We need a small distance piece that ties neighbouring valve casings of a trumpet together. The casings are parallel brass tubes, 19.5 mm outside, with their axes 24 mm apart, so the gap is 4.5 mm at its narrowest. One piece sits 17 mm above the underside of the valve block and another 63 mm above it, in each of the two gaps. That makes four per trumpet and 4,000 a year.

It is fixed for good before the casings are honed, and must hold them parallel from then on. At worst, one piece carries the player's whole 100 N push along the row of valves. It is in plain view and gets sweaty hands.

Two round casings and a 4.5 mm gap call for a short post with a hollow at each end. I turn it from 7 mm C360 brass bar, down to 5.6 mm across at the post, and cope both ends to the casings' 9.75 mm radius. The hollow faces seat themselves on the tubes and give the silver braze a close, even joint.

The blank is 5.6 mm long. At the post's edge the casings are 5.3 mm apart, so the cope cleans up the whole end face.

The post is solid: 100 N on 24.6 mm² is 4 MPa, so strength doesn't set the size. Two rounded beads, 6.7 mm at the crest, are there for looks and come off the same lathe set-up. It is silver-plated with the finished block.

The model, in FreeCAD:

```python
"""Spacer, centred on the origin: z runs from casing to casing, x along the casings' height."""

import FreeCAD as App
import Part
from FreeCAD import Vector

PITCH, CASING = 24, 19.5

profile = Part.Wire([
    Part.makeLine(Vector(0, 0, -2.8), Vector(5.6 / 2, 0, -2.8)),
    Part.makeLine(Vector(5.6 / 2, 0, -2.8), Vector(5.6 / 2, 0, -2.4)),
    Part.Arc(
        Vector(5.6 / 2, 0, -2.4), Vector(6.7 / 2, 0, -1.35), Vector(5.6 / 2, 0, -0.3)
    ).toShape(),
    Part.makeLine(Vector(5.6 / 2, 0, -0.3), Vector(5.6 / 2, 0, 0.3)),
    Part.Arc(
        Vector(5.6 / 2, 0, 0.3), Vector(6.7 / 2, 0, 1.35), Vector(5.6 / 2, 0, 2.4)
    ).toShape(),
    Part.makeLine(Vector(5.6 / 2, 0, 2.4), Vector(5.6 / 2, 0, 2.8)),
    Part.makeLine(Vector(5.6 / 2, 0, 2.8), Vector(0, 0, 2.8)),
    Part.makeLine(Vector(0, 0, 2.8), Vector(0, 0, -2.8)),
])
spacer = Part.Face(profile).revolve(Vector(0, 0, 0), Vector(0, 0, 1), 360)

casings = [
    Part.makeCylinder(CASING / 2, PITCH, Vector(-PITCH / 2, 0, z), Vector(1, 0, 0))
    for z in (-PITCH / 2, PITCH / 2)
]

result = spacer.cut(casings)
Part.show(result)
```
